Once a stator slot is full of wire, its mouth has to be closed so that no wire can reach the rotor or touch the core. Seen from the motor's axis, the mouth is 1.8 mm wide and opens from the 30.75 mm bore into the slot at a radius of 31.5 mm; the slot is 2.95 mm wide at 33 mm and widens outward by 5° a side. From 33 mm outward its walls carry 0.25 mm of insulating film, with 0.02 mm of play. The core is 75 mm long and the coils turn 3 mm beyond its ends. Voltage is 600 V DC, temperature up to 155 °C. With 36 slots a motor, 180,000 are used yearly.

One constant section, 180,000 times a year, is a job for extruded strip sawn to length. PPSU insulates and stands 155 °C.

The section is a small U, 0.5 mm thick, with its round back across the mouth. Being wider than the 1.8 mm opening, it cannot fall through toward the rotor, and it stays 1.1 mm outside the bore.

Its legs run out to a radius of 35 mm, inside the slot's film, with 0.05 mm between them. The film starts at 33 mm, so the two overlap by 2 mm and shut off the creep path from wire to tooth. A flat strip would leave an open joint at each edge.

At 80 mm long it stands 2.5 mm proud of the core at both ends and clears the coil's turn by 0.5 mm. Resin fixes it.

The part in OpenSCAD (millimetres):

```openscad
// Slot wedge. Closes the slot's mouth, and laps inside the liner.

$fn = 96;

SHEET = 0.5;
SHEETS = 150;
SLOTS = 36;
TOOTH = 2.8;
SLOT_INNER = 33;
SLOT_OUTER = 42;
FILM = 0.25;
FILM_PLAY = 0.02;
LINER_PROUD = 2.5;
WEDGE_THICK = 0.5;
WEDGE_INSET = FILM_PLAY + FILM + 0.05;
WEDGE_TO = 35;
STACK = SHEET * SHEETS;
SLOT_PITCH = 360 / SLOTS;

// Half the slot's width at that distance from the axis; the teeth have parallel sides.
function slot_radius(centre) = centre * sin(SLOT_PITCH / 2) - TOOTH / 2;

// The first slot, along +x, with round ends.
module slot_section(inset = 0, inner = SLOT_INNER, outer = SLOT_OUTER) {
    hull() {
        translate([inner, 0]) circle(r = slot_radius(inner) - inset);
        translate([outer, 0]) circle(r = slot_radius(outer) - inset);
    }
}

// insulation along the slot's wall, on the inner side of end
module film(inset, thick, end, proud) {
    translate([0, 0, -proud])
        linear_extrude(height = STACK + 2 * proud)
            intersection() {
                difference() {
                    slot_section(inset);
                    slot_section(inset + thick);
                }
                translate([end - 20, -10]) square(20);
            }
}

film(WEDGE_INSET, WEDGE_THICK, WEDGE_TO, LINER_PROUD);
```
